Inside a planetary reducer, the rear output bearing needs a seat that also lines up two body halves. Zero is the joint between housing and cover; plus points into the housing.

- Bearing: outside 52, width 7, from -3.5 to +3.5. Its outer ring thrusts towards plus with up to about 1.5 kN.
- Housing: steel, bore 57, ending at a step at +6.7. Cover: aluminium, bore 57, open to -9. Twelve M3 screws clamp them together.
- The two bores must be centred on each other without play.
- Grease must not leave through the joint, nor splashed water enter (IP65).
- Planet hubs and washers sweep a 48.8 mm circle from +5.1 upwards; planet teeth sweep 55.9 mm from +7.2.
- 1,200 a year.

A plain ring can do all three jobs: seat the bearing, centre the halves and seal them. It is turned from C45 hollow bar. The 57 mm outside and the bearing seat are then ground in one holding, so the bearing stands true to both bores. The mating bores are 0.01 mm smaller, which removes the play at room temperature. The aluminium cover grows more than the steel ring: about 15 K warmer its fit comes free, and 50 K warmer it has 0.02 mm of play. The screws, tightened cold, then keep the halves centred: at about 2 kN each and a friction of 0.12, the twelve hold 2.9 kN sideways.

The ring runs from -4 to +6.7, so it enters both halves and stops on the housing's step, 0.5 mm short of the planet teeth. The bearing stops on a shoulder at +3.5 with a 50 mm bore, which clears the 48.8 mm sweep. An undercut lets the wheel reach that shoulder.

Two grooves, 1.3 mm wide with a 55.4 mm floor, take 55 × 1 O-rings, one in each half. They squeeze the cord by 20%, and 1.7 mm of wall remains over the bearing.

The model, in CadQuery:

```python
"""Rear seat."""

import cadquery as cq

EDGE = 0.3  # broken edges
LEAD_IN = 0.5  # at pilots, seats and shaft ends
SEAT_PRESS = 0.005  # interference of the bearing's outer ring in its seat, K5 to K6
UNDERCUT_W, UNDERCUT_DEPTH = 1.1, 0.2  # for the grinding wheel at a shoulder
GEAR_W = 11  # sun and ring
PLANET_W = 13
REAR_OD = 52
BEARING_W = 7
ADAPTER_H = 20
COVER_H = 24.5
FRONT_SEAT_AT = 19.5
SPIGOT_D, SPIGOT_L = 57, 4
REAR_SHOULDER_D = 50
ORING_GROOVE_D, ORING_GROOVE_W, ORING_GROOVES_AT = 55.4, 1.3, (-2.9, 3.6)  # one in the cover, one in the housing
CHEEK_T = 0.8
WINDOW_BELOW = 0.2  # the front bearing
PLANET_FLOAT = 0.2  # more than window, planet and washers stray together
WASHER_T = 0.5
WINDOW_H = PLANET_W + 2 * WASHER_T + PLANET_FLOAT
SHIM_T = 0.8
COVER_Z = ADAPTER_H
HOUSING_Z = COVER_Z + COVER_H
FRONT_BEARING_Z = HOUSING_Z + FRONT_SEAT_AT
MESH_Z = FRONT_BEARING_Z - WINDOW_BELOW - WINDOW_H / 2
REAR_BEARING_Z = MESH_Z - WINDOW_H / 2 - CHEEK_T - SHIM_T - BEARING_W
RING_AT = MESH_Z - GEAR_W / 2 - HOUSING_Z  # the ring gear is cut in the wall
REAR_SHOULDER_AT = REAR_BEARING_Z + BEARING_W - HOUSING_Z


def chamfered(corners):
    """An outline of (diameter, z) or (diameter, z, chamfer) corners, as (radius, z) points."""
    plain, points = [cq.Vector(c[0] / 2, c[1]) for c in corners], []
    for k, (corner, here) in enumerate(zip(corners, plain)):
        neighbours = (plain[k - 1], plain[(k + 1) % len(plain)])
        points += [here + (other - here).normalized() * corner[2] for other in neighbours] if len(corner) > 2 else [here]
    return [(p.x, p.y) for p in points]


def half_section(*corners):
    """The sketch that a round piece is revolved from."""
    return cq.Workplane("XZ").polyline(chamfered(corners)).close()


def undercut(d, shoulder, way, bore=False):
    """The corners of a grinding undercut, from a seat that lies on the side way of its shoulder."""
    floor = d + 2 * UNDERCUT_DEPTH * (1 if bore else -1)
    return [(d, shoulder + way * UNDERCUT_W), (floor, shoulder + way * UNDERCUT_W), (floor, shoulder)]


grooves = [corner for z in ORING_GROOVES_AT for corner in ((SPIGOT_D, z), (ORING_GROOVE_D, z), (ORING_GROOVE_D, z + ORING_GROOVE_W), (SPIGOT_D, z + ORING_GROOVE_W))]
seat_d = REAR_OD - SEAT_PRESS
result = half_section(
    (seat_d, -SPIGOT_L, EDGE), (SPIGOT_D, -SPIGOT_L, LEAD_IN), *grooves, (SPIGOT_D, RING_AT, EDGE),
    (REAR_SHOULDER_D, RING_AT), (REAR_SHOULDER_D, REAR_SHOULDER_AT), *reversed(undercut(seat_d, REAR_SHOULDER_AT, -1, bore=True)),
).revolve(360, (0, 0, 0), (0, 1, 0))
```
